A spraying drone lands on two level tubes. This part cushions each end of each tube.

1. Datum: the end of the tube. The tube is 16 mm across, with a rubber plug of the same diameter in its end.
2. A leg fitting, 22.6 mm across, starts 180 mm from the datum on the front ends and 198 mm on the rear ends. It should stay off flat ground.
3. The drone weighs up to 27 kg, so each of these parts carries about 66 N at rest, and more on landing.
4. It must go on and come off by hand, without glue or fasteners, and must not slide in use.
5. Stubble, mud and crop chemicals, 0 to 40 °C.
6. Quantity: 2,400 a year.

A plain length of foam rubber tube does the whole job, so I cut it from extruded stock.

The bore is 15 mm on a 16 mm tube. The foam is stretched by 1 mm and holds by its own grip, and a worn sleeve pulls off by hand.

The outside is 32 mm, which gives an 8 mm cushion under the tube. Unloaded, it holds the leg fitting 4.7 mm off flat ground. How much of that remains under 66 N depends on the grade of foam and has to be tested.

The length is 145 mm. This spreads the load well along the tube and leaves at least 35 mm before the leg fitting, so one length serves all four ends.

CAD program (build123d, mm):

```python
"""Skid sleeve."""

from functools import cache
from math import radians, tan
from build123d import *

CUT = Mode.SUBTRACT
FOAM_D = 32
FOAM_BORE = 15
FOAM_L = 145


def slope(angle):
    return tan(radians(angle))


def disc(d, plane=Plane.XY, bore=0):
    with BuildSketch(plane) as sketch:
        Circle(d / 2)
        if bore:
            Circle(bore / 2, mode=CUT)
    return sketch.sketch


def peg(at, along, d, length, taper=0):
    plane = Plane(origin=at, z_dir=along)
    return Solid.make_cone(d / 2, d / 2 - length * slope(taper), length, plane) if taper else Solid.make_cylinder(d / 2, length, plane)


def drill(bores):
    """Cuts holes; a blind one ends in the drill's point."""
    points = [Solid.make_cone(b.d / 2, 0, 0.3 * b.d, Plane(Vector(b.at) + b.along * b.depth, z_dir=b.along)) for b in bores if b.kind == "blind"]
    for cutters in filter(None, ([peg(*bore[:4]) for bore in bores], points)):
        add(cutters, mode=CUT)


def tube(d, bore, length, bores=()):
    with BuildPart() as part:
        extrude(disc(d, bore=bore), length)
        drill(bores)
    return part.part


@cache
def make_skid_sleeve():
    return tube(FOAM_D, FOAM_BORE, FOAM_L)


result = make_skid_sleeve()
```
